Holds a belt's idler wheel in a small placing machine and lets a screw pull the wheel tight.

Datum: the axle's centre in the belt's mid-plane; x along the pull, z along the axle.
- The wheel is 36 mm across its flanges. With bearings and spacers it fills 16 mm along the axle, evenly about z = 0.
- The axle is an M5 x 25 screw. Its head bears at z = 12 or 13, and its far end needs a thread.
- On the +z side the part slides against a flat plate at z = 10, by up to 4 mm each way.
- An M4 x 12 tension screw lies on the x axis. Its head bears on a fixed plate, whose near face at mid-travel is at x = 29 where the part slides by 3 mm each way, and at x = 31 where it slides by 4 mm.
- At z = -11 there may be another plate, with a slot 9.2 mm wide along x under the axle.
- The belt pulls with 100 N.
- 900 a year.

The pull has to reach both ends of the axle evenly, so I make a U: two arms beside the wheel and a web across the pull. It is cut from 2 mm steel and formed over a mandrel with a 16 mm gap, which puts the sliding arm's outer face at z = 10.

The web sets the thickness. It spans about 18 mm between the arms and has a 5.4 mm hole in its 16 mm width. 100 N in the middle gives 450 N mm, or 64 MPa at the hole. In 1 mm sheet it would be four times that, too much for this steel.

The web's inner face is 24 mm from the axle, 6 mm clear of the flanges, for the M4 clinch nut and the screw's tip. One arm has a 5.2 mm clearance hole, the other a 6.4 mm hole for an M5 clinch nut, which may dip into the slot below. Both are drilled in line after forming, so that the axle stands square.

The part in CadQuery (millimetres):

```python
"""Idler yoke. The tension screw pulls its web; the axle screw goes through the upper arm into the lower. Each has a clinch nut"""

import cadquery as cq

CLINCH = {3: (4.2, 6.3, 1.5), 4: (5.4, 7.9, 2), 5: (6.4, 8.7, 2)}  # self-clinching nuts: hole, body, height
LIGHT = 1.5
FRAME = 2
HEAVY = 3
RADIUS = {LIGHT: 1.5, FRAME: 1.5, HEAVY: 2}
YOKE_GAP = 16
YOKE_W = 16
YOKE_REACH = 24
AXLE_HOLE = 5.2


def block(reach, height, r):
    """A block from the arms' free ends to reach, with its two edges there rounded."""
    return (
        cq.Workplane("XY", origin=(-YOKE_W / 2, 0, 0))
        .box(reach + YOKE_W / 2, YOKE_W, height, centered=(False, True, True))
        .edges("|Y and >X")
        .fillet(r)
    )


yoke = (
    block(YOKE_REACH + FRAME, YOKE_GAP + 2 * FRAME, RADIUS[FRAME] + FRAME)
    .cut(block(YOKE_REACH, YOKE_GAP, RADIUS[FRAME]))
    .edges("|Z and <X")
    .fillet(6)
)

# tension screw's nut in the web
yoke = yoke.copyWorkplane(cq.Workplane("YZ")).circle(CLINCH[4][0] / 2).cutBlind(YOKE_REACH + 2 * FRAME)

# axle screw in the upper arm, its nut in the lower
for s, hole in ((1, AXLE_HOLE), (-1, CLINCH[5][0])):
    yoke = yoke.copyWorkplane(cq.Workplane("XY")).circle(hole / 2).cutBlind(s * YOKE_GAP)

result = yoke
```
